We need 4,000 arms a year for a small quadcopter, with one shape serving all four corners. Put the datum on the motor axis, x toward the tip. The motor has M2 holes on a 9 or 12 mm circle and a central boss under 5 mm; it pulls up with 6 N. The root sits in a 4 mm gap between two plates whose edges are at x -43, held by an M3 screw at x -48.9, y 0. An M2 screw at (-61.2, -0.9) stays in place when the arm is pulled out. Beside it a fixed block has a pocket from y 1.65 to 5.95, mouth at x -58.65 and floor at -66.3, to stop swinging. Arms get broken, so they must be cheap.

A flat routed piece can be turned over, so one outline serves left and right. Phenolic laminate keeps a spare cheap. It fills the 4 mm gap, and at the clamp hole 8.7 mm of width remains: 6 x 48.9 / (8.7 x 4² / 6) = 12.6 MPa, roughly a tenth of the sheet's strength.

The shank grows from 9.5 mm near the motor to 12 mm at the clamp, following the bending moment. The root stops at x -58.6, short of the M2 screw. A 4.2 mm tongue with parallel flanks continues to x -66 in the pocket, so the arm slides out once the M3 screw is gone. At the motor, 2.1 mm holes on both circles merge into four short slots around a 5 mm bore. The pad is 18.5 mm across its lobes, with a 5.5 mm hole toward the tip.

The part in build123d (millimetres):

```python
"""Arm."""

import math
from build123d import *

ARM_T = 4
M3_CLEAR = 3.2
WHEELBASE = 150
CLAMP_X, CLAMP_Y, ARM_ANGLE = 15.7, 21, 58.6  # each arm's axis runs through its clamp screw
ARM_COS, ARM_SIN = math.cos(math.radians(ARM_ANGLE)), math.sin(math.radians(ARM_ANGLE))
CLAMP_TO_MOTOR = math.sqrt((WHEELBASE / 2) ** 2 - (CLAMP_X * ARM_SIN - CLAMP_Y * ARM_COS) ** 2) - CLAMP_X * ARM_COS - CLAMP_Y * ARM_SIN
MOTOR_X, MOTOR_Y = CLAMP_X + CLAMP_TO_MOTOR * ARM_COS, CLAMP_Y + CLAMP_TO_MOTOR * ARM_SIN
QUARTERS = [(1, 1), (-1, 1), (-1, -1), (1, -1)]
CLAMP_HOLES = [(sx * CLAMP_X, sy * CLAMP_Y) for sx, sy in QUARTERS]
MOTOR_CIRCLES, MOTOR_HOLE_ANGLE, MOTOR_HOLE_D, MOTOR_BORE_D = (9, 12), 45, 2.1, 5  # standard 4 x M2 faces of 11xx to 15xx motors
TIP_HOLE_X, TIP_HOLE_D = 9, 5.5
PAD = [(21.9, 0, 4.2), (10, 5.3, 12), (4.7, 8.6, 2.5), (1, 6.7, 3.5), (-3.4, 9.6, 2.3)]
SHANK = [(-13.5, 4.4, 30), (-47.8, 6.1, 3)]
SHOULDER_X, SHOULDER_Y = -58.6, -3.6
TONGUE_X, TONGUE_Y0, TONGUE_Y1 = -66, 1.7, 5.9
ROOT = [(SHOULDER_X, TONGUE_Y1, 30), (TONGUE_X, TONGUE_Y1, 1), (TONGUE_X, TONGUE_Y0, 1), (SHOULDER_X, TONGUE_Y0, 1.3), (SHOULDER_X, SHOULDER_Y, 1.5)]


def other_side(corners):
    return [(x, -y, r) for x, y, r in corners]


def outline(corners):
    """A face through corners (x, y, radius)."""
    with BuildSketch(mode=Mode.PRIVATE) as shape:
        with BuildLine():
            Polyline([c[:2] for c in corners], close=True)
        make_face()
        for x, y, r in corners:
            if r:
                fillet(shape.vertices().sort_by_distance((x, y, 0))[0], r)
    return shape.sketch


def on_arm(x, y):
    """A point of the frame, in the rear right arm's coordinates."""
    return (x - MOTOR_X) * ARM_COS + (y - MOTOR_Y) * ARM_SIN, (y - MOTOR_Y) * ARM_COS - (x - MOTOR_X) * ARM_SIN


with BuildPart() as arm:
    with BuildSketch():
        add(outline(PAD + SHANK + ROOT + other_side(reversed(PAD[1:] + SHANK))))
        Circle(MOTOR_BORE_D / 2, mode=Mode.SUBTRACT)
        for circle in MOTOR_CIRCLES:
            with PolarLocations(circle / 2, 4, MOTOR_HOLE_ANGLE):
                Circle(MOTOR_HOLE_D / 2, mode=Mode.SUBTRACT)
        with Locations((TIP_HOLE_X, 0)):
            Circle(TIP_HOLE_D / 2, mode=Mode.SUBTRACT)
        with Locations(on_arm(*CLAMP_HOLES[0])):
            Circle(M3_CLEAR / 2, mode=Mode.SUBTRACT)
    extrude(amount=ARM_T)

result = arm.part
```
